A motor's front ball bearing takes up to 250 N of thrust, and its outer ring has to be held hard against a shoulder in the housing, without play. The bearing is 52 mm outside, its inner ring is 33.6 mm outside, and its back lies 7 mm deep in the housing's inner wall. The wall round that recess is solid 316 and may be cut to suit. A 31 mm shaft turns through the middle. The part goes in from the rear, through the 58 mm bore of a stator that is already fixed, and must be tightened from there. It works dry inside a sealed motor at up to 125 °C, and 1,200 are needed a year.

Clamp screws would need a flange wider than the bearing, and the 58 mm bore leaves almost no room for one. A threaded ring needs only a little: M56 x 1 is larger than the 52 mm bearing and still passes the stator with 1 mm to spare all round.

The ring is 7 mm long, so it ends level with the wall when it clamps. Its 44 mm bore bears on the outer ring, and leaves 5 mm round the bearing's inner ring and more round the shaft.

There is no place for a hexagon, so the back has four 3 mm holes, 3 mm deep, on a 49.5 mm circle. A long pin wrench reaches them through the stator. Thread locker holds the setting.

It stays dry, so 303 will do, which cuts more easily than 316 and grows with the housing. Thread and clamping face are turned in one chucking, which keeps the face square to the thread.

The model, in FreeCAD:

```python
"""Bearing retainer. Screwed in on thread locker, it clamps the front bearing's outer ring against its shoulder; z = 0 is its back."""

import math
import FreeCAD as App
import Part
from FreeCAD import Vector

EDGE = 0.3
FRONT_BEARING = dict(bore=25, outside=52, width=15, ring=33.6)  # 6205-2Z C4, since the warm 316 shaft swells its inner ring
FRONT_SEAT = -12
FRONT_BACK = FRONT_SEAT - FRONT_BEARING["width"]
RETAINER_D = 56
RETAINER_BORE = 44
WRENCH_CIRCLE, WRENCH_HOLE, WRENCH_DEPTH = 49.5, 3, 3  # for a pin wrench
FLOOR = -34  # inner face of the front wall


def polar(radius, angle):
    return Vector(radius * math.cos(math.radians(angle)), radius * math.sin(math.radians(angle)), 0)


def make_bush(outside, bore, length, edge=EDGE):
    """A plain ring from z = 0, with all four edges chamfered."""
    bush = Part.makeCylinder(outside / 2, length).cut(Part.makeCylinder(bore / 2, length))
    return bush.makeChamfer(edge, [e for e in bush.Edges if isinstance(e.Curve, Part.Circle)])


RETAINER_L, RETAINER_EDGE = FRONT_BACK - FLOOR, 0.7
WRENCH_HOLES = [polar(WRENCH_CIRCLE / 2, 90 * k) for k in range(4)]

retainer = make_bush(RETAINER_D, RETAINER_BORE, RETAINER_L, RETAINER_EDGE)
retainer = retainer.cut([Part.makeCylinder(WRENCH_HOLE / 2, WRENCH_DEPTH, p) for p in WRENCH_HOLES])

result = retainer
Part.show(result)
```
